Below its left flank a robotic mower needs a guard that keeps feet away from the blades, 60,000 a year. From the ground under the rear axle's middle (x left, y rear), the chassis wall ends at z = 76; its outer face there lies 1.8 mm inside a curve through (184, -334), (199, -299), (207, -255), (210, -210), (208, -174), (197, -147), (170, -130), (138, -115), (115, -91) and (103, -52). The chassis floor, at z = 108, has bosses for 3.5 mm screws at (182, -290), (188, -167) and (89, -72). A front guard ends at y = -322, and the wall's low edge at y = -58. Inside, a caster sweeps 62 mm about (110, -300), and the cutting deck reaches x = 184 from y = -226 to -187. Keep at least 45 mm off the ground. Turning into a stone can push the lower edge sideways with 70 N; expect wet grass, kicks and frost.

The guard continues the chassis wall downward from 0.3 mm below its edge to 50 mm above the ground. Over that height it tucks in by about 10 mm, so that it slides over edging and doesn't catch.

Unfilled PP suits it: it bends under a kick where a filled grade would crack, and wet grass doesn't stick to it much. It must be an impact copolymer, because a homopolymer turns brittle near 0 °C. The wall is 2.5 mm. An inward flange along the bottom stiffens the free edge and stops 17 mm inside the body's outline, clear of caster and deck.

The floor is far above the guard, so three hollow posts rise to it. Each screw's head sits at the top of its post, under a 3 mm seat, so 13 mm screws are long enough. A 70 N push, 58 mm below the seat, gives 4.1 N·m. The guard's edge is too limber to share this out: a stone near one post loads that post almost alone. Round the 8.2 mm bore for the screw's head, a 12.6 mm tube would see 4,100 / 161 mm³ = 25 MPa, which is about where an impact copolymer yields. So the posts are 15 mm outside: 4,100 / 302 mm³ = 14 MPa. At the foot they are trimmed, so that they don't stand out of the guard's outer face. The screw pulls on its seat with up to 4,100 / 7.5 = 550 N, so the seat is 3 mm thick and not 2.2; 10 mm of the screw still enters the boss.

The part in CadQuery (millimetres):

```python
"""Side skirt left."""

import math
import cadquery as cq

DRAFT = 0.7
FLOOR_Z = 108
BIG_CLEAR = 4.2


def lean(height):
    return abs(height) * math.tan(math.radians(DRAFT))


TAIL_Y = 107
FLANK = [
    (114, -394), (138, -380), (163, -360), (184, -334),
    (199, -299), (207, -255), (210, -210), (208, -174),
    (197, -147), (170, -130), (138, -115), (115, -91),
    (103, -52), (91, -6), (79, 40), (69, 78), (61, TAIL_Y),
]


def plan(z, inset):
    """The body's outline seen from above, moved inward by inset."""
    left = [(0, -412), (38, -411), (74, -406), *FLANK]
    points = [cq.Vector(x, y, z) for x, y in [(-x, y) for x, y in left[:0:-1]] + left]
    run = [0.0]
    for a, b in zip(points, points[1:]):
        run.append(run[-1] + (b - a).Length)
    line = cq.Edge.makeSpline(points, parameters=run)
    moved = [
        p + cq.Vector(0, 0, 1).cross(line.tangentAt(t, mode="parameter")) * inset
        for p, t in zip(points, run)
    ]
    moved[0] = cq.Vector(moved[0].x, TAIL_Y, z)
    moved[-1] = cq.Vector(moved[-1].x, TAIL_Y, z)
    return cq.Wire.assembleEdges(
        [cq.Edge.makeSpline(moved, parameters=run), cq.Edge.makeLine(moved[-1], moved[0])]
    )


def hull(*levels):
    """The outline lofted straight through levels of (height, inset)."""
    return cq.Workplane(obj=cq.Solid.makeLoft([plan(*level) for level in levels], True))


def side_wall(z, depth=0.0):
    """Inset of the chassis wall's outer face, which leans in toward the ground, or of a face depth behind it."""
    return lean(225 - z) + depth


SKIRT_TOP, SKIRT_Z, SKIRT_END, SKIRT_SPLIT = 76, 50, -58, -322
SKIRT_SCREWS = [(182, -290), (188, -167), (89, -72)]
SEAT_T = 3
TOWER_D, WELL_D = 15, 8.2  # a post's outside at the floor, and its bore under the seat: one post may take a whole push


def tower(at, top, foot, d=TOWER_D):
    """A post of diameter d at its top that widens toward its foot, or the hollow in it for a screw's head."""
    height = top - foot
    return cq.Workplane(
        obj=cq.Solid.makeCone(d / 2 + lean(height), d / 2, height, cq.Vector(*at, foot))
    )


SKIRT_WALL = 2.5


def skirt_body(depth):
    """The lower guard, tucked in toward the ground, or a body depth inside it."""
    return hull(
        (SKIRT_Z + depth, 12 + depth * 0.5),
        (SKIRT_Z + 8 + depth * 0.4, 6 + depth),
        (SKIRT_TOP, side_wall(SKIRT_TOP, depth)),
        (FLOOR_Z + depth, side_wall(FLOOR_Z, depth)),
    )


def skirt_opening(spots, inset):
    """The room inside the guard's bottom flange."""
    pads = cq.Workplane("XY", origin=(0, 0, 39)).pushPoints(spots).circle(17 / 2).extrude(82)
    return hull((40, inset), (120, inset)).cut(pads)


def make_side_skirt_left():
    y0 = SKIRT_SPLIT + 0.2
    section = (
        cq.Workplane("XY")
        .box(220, SKIRT_END - y0, SKIRT_TOP - 0.3 - 30, centered=False)
        .translate((40, y0, 30))
    )
    skirt = (
        skirt_body(0)
        .intersect(section)
        .cut(skirt_body(SKIRT_WALL))
        .cut(skirt_opening(SKIRT_SCREWS, 17))
    )

    # posts that rise to the chassis floor, trimmed inside the guard's outer face
    inside = skirt_body(1)
    for at in SKIRT_SCREWS:
        skirt = skirt.union(tower(at, FLOOR_Z, SKIRT_Z + 1).intersect(inside))

    # the hollows of those posts, which the screws enter from below
    for at in SKIRT_SCREWS:
        skirt = skirt.cut(tower(at, FLOOR_Z - SEAT_T, SKIRT_Z - 3, WELL_D))
    holes = (
        cq.Workplane("XY", origin=(0, 0, FLOOR_Z - SEAT_T - 1))
        .pushPoints(SKIRT_SCREWS)
        .circle(BIG_CLEAR / 2)
        .extrude(SEAT_T + 2)
    )
    return skirt.cut(holes)


result = make_side_skirt_left()
```
